Please design the lower deck of a small legged robot. Datum: body centre, seen from above.

- Six servos stand on it every 60°, axes 117 mm out. Each case ends 31.5 mm inboard of its axis. M2 threads lie 17 and 27.5 mm inboard of each axis, 8.5 mm to either side. A 12 mm stub reaches 3 mm below each case, and a hip arm turns 3.5 mm below it.
- A servo must slide out past its corner with the deck in place.
- Midway between servos, pairs of M3 spacers stand 103 mm out, 21.5 mm to either side.
- A tray hangs below on six M3 screws, 99 mm out on those midlines. Its load rises through the deck within a hexagon 165 mm across flats, flats facing the servos, corners R20.
- Each leg's flat lead, 6 × 2 mm, plug fitted, leaves 11 mm inboard and 20 mm clockwise of the axis, in a split grommet for a 9 mm hole.

Each leg tilts its servo with 1.5 N·m. Five a year.

Everything here but the countersinks is a hole pattern in one plane, so I laser-cut it from 5052 aluminium sheet, countersink the 24 servo screw holes afterwards and need no special tooling. The hip arm sets the thickness: 2 mm leaves 1.5 mm of air under the deck.

The outline is a hexagon 230 mm across flats, which puts the spacers 12 mm in from the edge. The hatch is 166 mm across flats. Its edge stays 6.5 mm from the centres of the inner servo screws, so the inner end of each case rests on metal.

At every corner a 13 mm slot runs from the stub's hole to the edge, and a servo slides out through it. The lead can't be threaded with its plug on, so a 2.5 mm slit lets it in edgewise to its 9 mm hole. The servo screws are countersunk from below, which keeps the face flat for the tray. The tray's screws get clinch nuts in 4.2 mm holes, since 2 mm is thin for a thread.

The model, in build123d:

```python
"""Bottom plate."""

from build123d import *

SWING_R = 117  # body centre to swing axis
LEGS = [
    ("front", -90, -64, -103, -1),
    ("front right", -30, -18, -112, 0),
    ("rear right", 30, 2, -83, 1),
    ("rear", 90, 121, -101, 0),
    ("rear left", 150, 146, -86, 1),
    ("front left", 210, 184, -107, 0),
]
M2_CLEAR = 2.4
M2_SINK = 4.5
M3_CLEAR = 3.4
HORN_D = 20
STUB_D = 12
CASE_ROWS = (17, 27.5)
CASE_Y = 8.5
TRUNK_AT = (11, 20)
TRUNK_HOLE = 9
TRUNK_SLIT = 2.5
BODY_AF = 230
PLATE_T = 2
CORNER_R = 5
HATCH_AF = 166
HATCH_R = 20
TRAY_SCREW_R = 99
SPACER_R = 103
SPACER_Y = 21.5
STANDOFF_D = 4.2
CASE_HOLES = [(x, y) for x in CASE_ROWS for y in (-CASE_Y, CASE_Y)]
TAIL_HOLES = CASE_HOLES[2:]
SIDES = range(0, 360, 60)
CORNERS = [Rot(0, 0, leg[1]) * Pos(SWING_R, 0, 0) * Rot(0, 0, 180) for leg in LEGS]
BOTTOM_SCREWS, TOP_SCREWS = ([tuple((c * Pos(x, y)).position)[:2] for c in CORNERS for x, y in holes] for holes in (CASE_HOLES, TAIL_HOLES))
SPACERS = [Rot(0, 0, a) * Pos(SPACER_R, y, 0) for a in SIDES for y in (-SPACER_Y, SPACER_Y)]
TRUNK_EXITS = [c * Pos(*TRUNK_AT) * Rot(0, 0, 150) for c in CORNERS]  # x points to the nearest edge
TRAY_SCREWS = [tuple((Rot(0, 0, a) * Pos(TRAY_SCREW_R, 0)).position)[:2] for a in SIDES]


def deck_outline(axis_hole, way_out):
    """The hexagon, with the holes and slots for the servos' stubs and the spacers' holes."""
    with BuildSketch() as deck:
        RegularPolygon(BODY_AF / 2, 6, major_radius=False, rotation=30)
        fillet(deck.vertices(), CORNER_R)
        with Locations(*CORNERS):
            Circle(axis_hole / 2, mode=Mode.SUBTRACT)
            Rectangle(HORN_D, way_out, align=(Align.MAX, Align.CENTER), mode=Mode.SUBTRACT)  # a servo's stub slides out here
        with Locations(*SPACERS):
            Circle(M3_CLEAR / 2, mode=Mode.SUBTRACT)
    return deck.sketch


with BuildPart() as plate:
    with BuildSketch():
        add(deck_outline(STUB_D + 1, STUB_D + 1))
        with BuildSketch(mode=Mode.SUBTRACT) as hatch:
            RegularPolygon(HATCH_AF / 2, 6, major_radius=False)
            fillet(hatch.vertices(), HATCH_R)
        with Locations(*TRAY_SCREWS):
            Circle(STANDOFF_D / 2, mode=Mode.SUBTRACT)  # clinch nuts
        with Locations(*TRUNK_EXITS):  # the trunk goes edgewise through the slit, and a split grommet closes round it
            Circle(TRUNK_HOLE / 2, mode=Mode.SUBTRACT)
            Rectangle(2 * TRUNK_HOLE, TRUNK_SLIT, align=(Align.MIN, Align.CENTER), mode=Mode.SUBTRACT)
    extrude(amount=PLATE_T)
    with Locations(*[Pos(x, y, 0) * Rot(180, 0, 0) for x, y in BOTTOM_SCREWS]):
        CounterSinkHole(M2_CLEAR / 2, M2_SINK / 2, counter_sink_angle=90)

result = plate.part
```
